Hand-wound coils come out slightly different in diameter, yet each must stand centred in its bore with its pole at an exact height. Design the packing piece that does both.

The coil with its adhesive insulating layer is nominally 11.9 mm across, and can be 0.1 mm over or under. The bore is 12.2 mm, open at the bottom. At 15 mm above its mouth it narrows to 11.9 mm, and this ledge is the height stop. The bare coil, 11.7 mm across, passes the ledge, and its insulating layer ends 0.5 mm below it. The pole must stand 3 mm above the ledge on the three outer coils and 7 mm above it on the central one. Keep the lowest 2.5 mm of the bore clear for a bonding compound. Play on the diameter should be 0.05 to 0.15 mm.

The coil weighs 18 g, reaches 73 °C and carries current switched at 20 kHz, so nothing round it may form a closed electrical loop. The piece must not disturb the magnetic field when the current is steady. Twenty are needed each year, four in every robot.

Soft copper foil suits this: it is non-magnetic, curls easily round a mandrel and stays firm at 73 °C. The nominal foil is 0.1 mm thick and makes the coil 12.1 mm across, with 0.1 mm of play. For a larger or smaller coil the assembler picks foil from 0.05 to 0.15 mm, so the bore never has to be matched to a coil.

The band is 12 mm tall. With its upper edge on the ledge it ends 3 mm above the mouth, which keeps the bonding zone clear, and its height keeps the coil upright. The foil's edge is the height stop, so it is cut straight. The assembler wraps it against a depth gauge from the coil's pole, with its upper edge 3 mm below the pole on an outer coil and 7 mm below it on the central one.

A closed copper ring would be a shorted turn. The foil therefore covers 345° and leaves a seam about 1.6 mm wide.

The model, in CadQuery:

```python
"""Shim. Copper foil that centres a coil in its bore and stops it on the ledge. Its seam, toward -x, stays open, or it would be a shorted turn. z = 0 is its lower edge, 3 mm above the bore's mouth."""

import cadquery as cq

CORE_D, CORE_L, CORE_PROUD = 6, 30, 0.6
FLANGE_T = 1.3
HUB_H = 0.5
WINDING_Z = CORE_PROUD + HUB_H + FLANGE_T
WINDING_L = CORE_L - 2 * WINDING_Z
LAYER_TURNS = 84
LAYERS = 10
CORE_WRAP_T = 0.06
NESTING = 0.92  # a layer adds this share of the turns' pitch, as it partly sinks into the one below
TURN_PITCH = WINDING_L / LAYER_TURNS
WINDING_BUILD = TURN_PITCH * (1 + (LAYERS - 1) * NESTING)
COIL_D = round(CORE_D + 2 * (CORE_WRAP_T + WINDING_BUILD), 1)
SHIM_T, SHIM_H, SHIM_WRAP = 0.1, 12, 345
SHIM_TAPE_T = 0.1

shim = (
    cq.Workplane("XZ")
    .moveTo(COIL_D / 2 + SHIM_TAPE_T, 0)
    .rect(SHIM_T, SHIM_H, centered=False)
    .revolve(SHIM_WRAP, (0, 0, 0), (0, 1, 0))
    .rotate((0, 0, 0), (0, 0, 1), -SHIM_WRAP / 2)
)

result = shim
```
